Design a benchtop 3 kV pulse generator's base. (x, y, z) in mm start mid-rear at bench level.

Cover: seam z 73, half-width 150, 155, 148, 152 at y 0, 118, 260, 282; lip 1.4 thick, from z 74.3 to 76. Four 9 mm M4 posts end at (±135, 90/200, 107), carrying 50 N.

Rear panel, 3 thick: M4 screw pads end at (±140, 5.5, 72.5); 1.8 wide hooks to y 9 at x −67.5, −38.3, 20, 80 reach z 11.3; cord load 50 N.

Bezel: 3 mm tongue, back at y 275.2, foot at z 12; ears to x ±148.

Tray, 2.7 kg: underside z 20, screws (±114, 54/190), (−38, 158), (36, 200).

Feet: screws (±127, 24), (±134, 250); rear ones wrap corners to z 20.5.

Mains rocker, 4.7 high, safe from knocks: 19.4 × 13.2 opening, y 60, z 44, −x side. Alarm: (62, 253).

1,500 a year; 10 g shocks; ethanol/bleach wipes.

Nearly everything fastens to this base, and it must insulate 3 kV. At 1,500 a year I mould it in PC-ABS V0, with 3 mm walls and sides drafted 3.5°.

- **Cover:** M4 screws enter from below through wells 95 mm deep. If one post took the full load, the well's wall would see 50 / (π/4 × (13.6² − 9²)) = 0.6 MPa. Cups centre the posts, and a 3 mm high tongue reaches 1.7 mm into the lip with 0.2 mm play.
- **Rear panel:** pockets 3 mm wide and 2 mm deep in the sill catch its hooks. Short ribs back it against pushes.
- **Tray:** six bosses, 8 mm high, share 2.7 × 9.81 × 10 = 265 N in a shock.
- **Rocker:** a bay 6 mm deep keeps its 4.7 mm end below the case's face. Open downward, it needs a slide only for the switch's hole.
- **Alarm:** nine slots, 2.5 mm wide, let the sound out through the floor.

CAD program (CadQuery, mm):

```python
"""Lower shell."""

from math import asin, atan2, cos, degrees, radians, sin, sqrt, tan
import cadquery as cq

wall, rib = 3, 1.8
bottom, seam, depth = 9, 73, 282
belly, belly_y, bow_r = 155, 118, 1450
waist_y, nose = 260, 152
upper_lean, lower_lean, end_lean = 1.5, 3.5, 0.6
edge_r = 3.5
tongue_h, lip, seam_play = 3, 1.4, 0.2
rim, rear_sill, rear_head = 3.5, 13, 134
front_half, front_sill, front_head = 146.3, 15.5, 124.5
ledge_xs, groove_xs, ledge_l, ledge_h = (-90, -15, 40, 90), (-100, -20, 60, 115), 8, 7  # ribs behind panel and bezel
guide_x, ramp = 139, 3  # the bezel's side grooves, and the lead-in of ribs and posts
case_screws = [(x, y) for x in (-135, 135) for y in (90, 200)]
well_top, well_d, post_d = 107, 9, 10
insert_d, insert_l = 5, 8  # M4 heat-set inserts
hook_xs, hook_l, hook_h, hook_play = (-67.5, -38.3, 20, 80), 6, 2, 0.3  # the panel's ribs hook behind both rims
lug_y, lug_x = 11, 134  # ribs that take the rear screws
rocker_y, rocker_z, rocker_cut = 60, 44, (19.4, 13.2)
bay_half, bay_top, bay_deep = 13, 10, 6  # the rocker lies sunk in a bay, safe from knocks
sound_at, sound_slot, sound_pitch, sound_slots = (62, 253), (20, 2.5), 6, 9  # under the alarm
foot_in = 102
foot_h = 20.5
rear_foot_screw, front_foot_screw = (127, 24), (134, 250)
screw_x = 140
screw_z = 72.5
pocket_floor = 2.5
groove_y = 275.2
chassis_z = 20
chassis_screws = [(-114, 54), (114, 54), (-114, 190), (114, 190), (-38, 158), (36, 200)]


def slope(angle):
    return tan(radians(angle))


def half_width(y):
    return belly - bow_r + sqrt(bow_r**2 - (y - belly_y) ** 2)


def both(x, y):
    return [(-x, y), (x, y)]


def turn(axis, angle):
    return cq.Location((0, 0, 0), axis, angle)


foot_screws = both(*rear_foot_screw) + both(*front_foot_screw)
SIDE = (
    cq.Location((bow_r - belly, belly_y, seam))
    * turn((0, 0, 1), degrees(asin((belly_y - rocker_y) / bow_r)))
    * cq.Location((-bow_r, 0, 0))
    * turn((0, 1, 0), -90 - lower_lean)
    * cq.Location((rocker_z - seam, 0, 0))
    * turn((0, 0, 1), 90)
)
ROCKER = SIDE * cq.Location((0, 0, -bay_deep))


def plan(z, inset=0, rear=0, front=depth, drawn_in=0, over=0):
    """The case's outline at the seam; its sides may be drawn in, and run over both ends."""
    centre = cq.Vector(belly - bow_r - inset, belly_y, 0)
    waist = cq.Vector(half_width(waist_y) - inset, waist_y, 0)
    tip = cq.Vector(nose - inset, front, 0)
    along = (tip - waist).normalized()
    out = cq.Vector(along.y, -along.x, 0)

    # the round at the waist touches the bowed side and the straight nose
    waist_r = 30 + inset
    arm = waist - centre
    reach = arm.dot(along)
    run = sqrt(reach**2 + 2 * waist_r * (bow_r - arm.dot(out))) - reach
    hub = waist + along * run + out * waist_r
    spoke = (hub - centre).normalized()

    first = asin((rear - over - belly_y) / bow_r)
    last = atan2(spoke.y, spoke.x)
    bow = [
        centre + cq.Vector(cos(a), sin(a), 0) * (bow_r - drawn_in)
        for a in (first, (first + last) / 2, last)
    ]
    points = bow + [
        hub - (spoke + out).normalized() * (waist_r + drawn_in),
        hub - out * (waist_r + drawn_in),
        tip + along * over - out * drawn_in,
    ]
    right = [(p.x, p.y) for p in points]
    left = [(-p.x, p.y) for p in points]
    return (
        cq.Workplane("XY", origin=(0, 0, z))
        .moveTo(*left[0])
        .lineTo(*right[0])
        .threePointArc(right[1], right[2])
        .threePointArc(right[3], right[4])
        .lineTo(*right[5])
        .lineTo(*left[5])
        .lineTo(*left[4])
        .threePointArc(left[3], left[2])
        .threePointArc(left[1], left[0])
        .close()
    )


def hull(inset=0, rear=0):
    """The solid of the lower shell; with an inset, the room in it."""
    front, low = depth - inset, bottom + inset
    drop = seam - low
    sides = cq.Solid.makeLoft(
        [
            plan(seam, inset, rear, front, 0, 5).val(),
            plan(low, inset, rear, front, drop * slope(lower_lean), 5).val(),
        ],
        True,
    )
    lean = drop * slope(end_lean)
    ends = (
        cq.Workplane("YZ")
        .polyline([(rear + lean, low), (front - lean, low), (front, seam), (rear, seam)])
        .close()
        .extrude(200, both=True)
    )
    body = cq.Workplane(obj=sides).intersect(ends)
    if inset:
        return body.faces("<Z").edges().filter(lambda e: abs(e.Center().x) > foot_in).fillet(wall / 2)
    return (
        body.edges()
        .filter(lambda e: e.Center().y > depth - 1 and e.BoundingBox().zlen > 1)
        .fillet(edge_r + 1)
        .faces("<Z")
        .edges("not <Y")
        .fillet(edge_r)
    )


def frame(y, length, half, sill, head, radius):
    """An opening across both shells, widest at the seam."""
    side = [
        (half - (seam - sill) * slope(lower_lean), sill),
        (half, seam),
        (half - (head - seam) * slope(upper_lean), head),
    ]
    return (
        cq.Workplane("XZ", origin=(0, y, 0))
        .polyline(side + [(-x, z) for x, z in side[::-1]])
        .close()
        .extrude(length)
        .faces("<Z or >Z")
        .edges("|Y")
        .fillet(radius)
    )


def room():
    """What the inside of the shell leaves free, out through both of its open ends."""
    hooks = (
        cq.Workplane("XY", origin=(0, wall + hook_l / 2, (rear_sill + rear_head) / 2))
        .pushPoints([(x, 0) for x in hook_xs])
        .box(rib + 4 * hook_play, hook_l + 2 * hook_play, rear_head - rear_sill + 2 * hook_h)
    )
    return (
        hull(wall, lug_y)
        .union(frame(lug_y + 1, 60, half_width(0) - rim, rear_sill, rear_head, 1.5))
        .union(frame(depth - 2 * wall, -60, front_half, front_sill, front_head, 4))
        .union(hooks)
    )


def ledges(z):
    """Ribs that back the rear panel and close the bezel's groove."""
    return (
        cq.Workplane("XY", origin=(0, 0, z))
        .pushPoints([(x, wall + ledge_l / 2) for x in ledge_xs] + [(x, groove_y - ledge_l / 2) for x in groove_xs])
        .rect(rib, ledge_l)
        .extrude(ledge_h, taper=end_lean)
        .faces(">Z")
        .edges("<Y or >Y")
        .chamfer(ramp)
    )


def guides():
    """A rib up each side wall makes a groove for the bezel's ear."""
    return (
        cq.Workplane("XY", origin=(0, 0, bottom + wall))
        .pushPoints(both(guide_x + 10, groove_y - (rib + 0.8) / 2))
        .rect(20, rib + 0.8)
        .extrude(seam - bottom - wall, taper=end_lean)
        .intersect(hull(wall / 2))
    )


def spots(z, points):
    return cq.Workplane("XY", origin=(0, 0, z)).pushPoints(points)


def cone(at, height, d1, d2):
    """A cone at each current place, d1 across at its foot and d2 at its free end."""
    solid = cq.Solid.makeCone(d1 / 2, d2 / 2, height)
    return at.eachpoint(lambda loc: solid.moved(loc), True)


def boss(at, height, d, taper=1):
    """A drafted round boss, d across at its free end, at each current place."""
    return cone(at, height, d + 2 * height * slope(taper), d)


def cored(z, length, d, points):
    """A moulded hole, d across at half its depth, that narrows downward from its mouth at z."""
    rise = length * slope(end_lean)
    return cone(spots(z - length, points), length, d - rise, d + rise)


def heel():
    """What the rear feet take out of the lower shell's corners."""
    return (
        cq.Workplane("YZ", origin=(foot_in + 0.5, 0, 0))
        .polyline([(-10, 0), (wall + 0.5, 0), (wall, foot_h), (-10, foot_h)])
        .close()
        .extrude(60)
        .mirror("YZ", union=True)
    )


def rocker_bay(grow=0):
    """Open downward; grown by a wall, the bulge that it makes inside."""
    half = bay_half + 0.8 * grow
    low = bay_half - bay_top - half
    flare = 1 / (rocker_z - low)
    height = 2 * bay_deep + grow

    def outline(z, out):
        """The bay's outline at a height, with all its sides moved out and its corners sharp."""
        foot, head = [
            both(half + (y - low) * flare + out * sqrt(1 + flare**2), y)
            for y in (low - out, rocker_z + out)
        ]
        return (
            cq.Workplane(cq.Plane(ROCKER * cq.Location((0, 0, z))))
            .polyline(foot + head[::-1])
            .close()
            .val()
        )

    bay = cq.Solid.makeLoft([outline(-grow, 0), outline(height - grow, height * slope(15))], True)
    return cq.Workplane(obj=bay)


def rocker_opening():
    x, y, z = (ROCKER * cq.Location((0, 0, -wall / 2))).toTuple()[0]
    return cq.Workplane(cq.Plane((x + wall, y, z), (0, 1, 0), (-1, 0, 0))).rect(*rocker_cut).extrude(60)


def lugs():
    floor, lug_face = bottom + wall, wall + pocket_floor
    root = half_width(lug_y) - wall / 2

    def back(z):
        return lug_face + insert_l - (z - screw_z) * slope(end_lean)

    drafted = (
        cq.Workplane("YZ")
        .polyline([(0, 0), (back(0), 0), (back(100), 100), (0, 100)])
        .close()
        .extrude(200)
    )
    post = cq.Workplane("XZ", origin=(0, lug_y, 0)).pushPoints([(screw_x, screw_z)])
    bore = (
        cq.Workplane("XZ", origin=(screw_x, lug_face, screw_z))
        .circle(insert_d / 2)
        .extrude(-insert_l - 1)
    )
    return (
        cq.Workplane("XZ", origin=(0, lug_y, 0))
        .polyline(
            [
                (lug_x - 1, floor),
                (root - (seam - floor) * slope(lower_lean), floor),
                (root, seam),
                (screw_x + 5, seam),
                (screw_x + 4.9, screw_z + 6),
                (lug_x, screw_z + 6),
            ]
        )
        .close()
        .extrude(-wall - 0.2)
        .intersect(drafted)
        .union(boss(post, lug_y - lug_face, post_d - 1))
        .cut(bore)
        .mirror("YZ", union=True)
    )


def make_lower_shell():
    floor = bottom + wall
    tongue = (
        plan(seam, lip + seam_play, 0, depth - lip - seam_play)
        .extrude(tongue_h)
        .cut(plan(seam, wall, lug_y, depth - wall).extrude(tongue_h))
    )
    shell = (
        hull()
        .union(tongue)
        .cut(room().cut(rocker_bay(wall)))
        .cut(rocker_bay())
        .cut(heel())
        .union(ledges(floor))
        .union(guides())
        .union(lugs())
    )

    shell = (
        shell.union(boss(spots(floor, case_screws), well_top + ramp - floor, well_d + 4.4))
        # a cup takes the cover's post
        .cut(cone(spots(well_top, case_screws), ramp, post_d - 0.6, post_d + 1.4))
        .cut(spots(well_top - wall, case_screws).circle(4.5 / 2).extrude(wall))
        .union(boss(spots(floor, chassis_screws), chassis_z - floor, 7))
        .cut(cored(chassis_z, 9, 2.8, chassis_screws))
        .union(boss(spots(floor, foot_screws), 10, 7))
    )

    # the screw wells, the feet's pilot holes and the alarm's slots, which open downward
    sound = (
        cq.Workplane("XY", origin=(*sound_at, bottom))
        .rarray(sound_pitch, 1, sound_slots, 1)
        .slot2D(*sound_slot, 90)
        .extrude(wall, taper=3)
    )
    return (
        shell.cut(boss(spots(bottom, case_screws), well_top - wall - bottom, well_d))
        .cut(boss(spots(bottom, foot_screws), 11, 2.7, end_lean))
        .cut(sound)
        .cut(rocker_opening())
    )


result = make_lower_shell()
```
